Two motors lie in an open trough on the side of a press tending arm's forearm. They need a removable cover that keeps out oil and scale.

Datum: the trough's rim, and the wall at its wrist end; heights are outward from the rim.

- Six M4 threads in the trough's edge: 16, 144 and 254 mm from the wall, at ±61, ±62 and ±52 mm from the middle.
- Round the two middle threads the rim has 6 mm seats, 4 mm deep; round the other four lie spacer rings, 2 mm thick.
- The wall closes the wrist end. Its half width is 60.5 mm at the rim, 59 mm at 32 mm height and 44 mm at 52 mm.
- One rubber frame seals rim and wall; it must be squeezed from 2.5 to 2 mm on both.
- Inside, a steel brace reaches 40 mm high, and its screw heads 43.5 mm at 198 to 227 mm from the wall. Over the last 16 mm before the wall it reaches 47.5 mm to each side of the middle. Beside the threads nearest the wall, the motors reach 54.5 mm to each side, up to 23.5 mm height.
- Knocks from tooling; IP54.
- 1500 a year.

The cover has to press on two faces at right angles, the rim and the wall, while its screws pull only towards the rim. So the two middle screw bosses have 6 mm seats, 4 mm deep, for dowel sleeves. These set the cover 2 mm from the wall and keep the rubber there squeezed.

The shell is 50 mm high with a 3 mm wall, which clears the brace and its screws. The brace comes closest with its corners by the wall, 0.7 mm from the shell's sloped sides. The two screw bosses nearest the wall pass the motors closer still, at 0.5 mm. It is open towards the wall and slopes down at the other end. Six bosses run from the rim into the roof and carry the screws, whose heads sit in 8 mm counterbores. These are open at the shell's side, and at the sloped end the two heads stand almost free on their bosses.

A bent sheet would need welded corners to be tight. A356 cast in a metal mould gives the thin faceted shell in one piece, and 1500 a year pay for the mould. The rim and the end stay as cast, because the soft rubber frame follows them; only the dowel seats and the screw holes are machined.

The model, in CadQuery:

```python
"""Forearm cover.

The trough's rim lies at y = -64, with outward towards -y, and the wall at x = 554.
Widths from the middle run along z; the comments call them half heights.
"""

import math
import cadquery as cq

CLEARANCE = {3: 3.4, 4: 4.5, 5: 5.5, 6: 6.6, 8: 9, 10: 11, 16: 18}
LEAD_IN = 0.5
DRAFT = 1.5
LEAN = math.tan(math.radians(DRAFT))
ROOT_X = (255, 268)
WALL_X = (554, 568)
SEAM_Y = -66
LABEL_Y = -116
FOREARM_SIDE = [(ROOT_X[1], 62), (320, 69), (WALL_X[0], 60)]  # x, half height
FRAME_GAP = 2
GASKET_SPACER = (4.2, 6)
SHELL_WALL = 3
SHOULDER_Y = -96
SHELL_NOSE, SHELL_END = 46, [(SEAM_Y, 60.5), (SHOULDER_Y, 59), (LABEL_Y, 44)]  # half height at the root; y and half height at the wrist
SHELL_SCREWS = [(x, side * z) for x, z in ((300, 52), (410, 62), (538, 61)) for side in (-1, 1)]
SHELL_DOWELS, DOWEL_DEPTH = SHELL_SCREWS[2:4], 4  # sleeves round the middle screws drive the cover against the gasket's end, and keep it there


def side_view(points, y, less=0):
    """A section of the forearm across y, from the corners (x, half height) of its upper half."""
    corners = [(x, y, less - z) for x, z in points] + [(x, y, z - less) for x, z in points[::-1]]
    return cq.Wire.makePolygon([cq.Vector(*p) for p in corners], close=True)


def shell_body(wall=0):
    """The faceted side cover of the forearm, or the room in it."""
    ends = [(WALL_X[0] - FRAME_GAP + 2 * wall, z) for _, z in SHELL_END]
    levels = [
        (SEAM_Y + wall, [(ROOT_X[1] + 2 + wall, SHELL_NOSE), FOREARM_SIDE[1], ends[0]]),
        (SHOULDER_Y + wall / 3, [(286 + wall, 36), (322, 66), ends[1]]),
        (LABEL_Y + wall, [(316 + wall, 14), (338, 46), ends[2]]),
    ]
    return cq.Workplane(obj=cq.Solid.makeLoft([side_view(points, y, wall) for y, points in levels], True))


def forearm_cover_skin():
    skin = shell_body().cut(shell_body(SHELL_WALL))
    for x, z in SHELL_SCREWS:  # a boss leans with the wall, and runs on to the roof inside
        leaning = cq.Vector(0, -1, -math.copysign(LEAN, z))
        start = cq.Vector(x, SEAM_Y, z)
        end = start + leaning * (SEAM_Y - LABEL_Y)
        foot = cq.Workplane("XZ", origin=start.toTuple()).circle(5).val()
        top = cq.Workplane("XZ", origin=end.toTuple()).circle(6).val()
        boss = cq.Workplane(obj=cq.Solid.makeLoft([foot, top], True)).intersect(shell_body(1))
        boss = boss.add(cq.Solid.extrudeLinear(foot, [], leaning * (SEAM_Y - SHOULDER_Y - 4)))
        skin = skin.union(boss)
    return skin


cover = forearm_cover_skin()

# dowel seats, with a lead-in at the mouth
r = GASKET_SPACER[1] / 2
seat = (
    cq.Workplane("XY")
    .polyline([
        (0, SEAM_Y),
        (r + LEAD_IN, SEAM_Y),
        (r, SEAM_Y - LEAD_IN),
        (r, SEAM_Y - DOWEL_DEPTH),
        (0, SEAM_Y - DOWEL_DEPTH),
    ])
    .close()
    .revolve(360, (0, 0, 0), (0, 1, 0))
)
for x, z in SHELL_DOWELS:
    cover = cover.cut(seat.translate((x, 0, z)))

# counterbored screw holes
cover = (
    cover.copyWorkplane(cq.Workplane("XZ", origin=(0, SHOULDER_Y - 10, 0)))
    .pushPoints(SHELL_SCREWS)
    .cboreHole(CLEARANCE[4], 8, 14)
)

result = cover
```
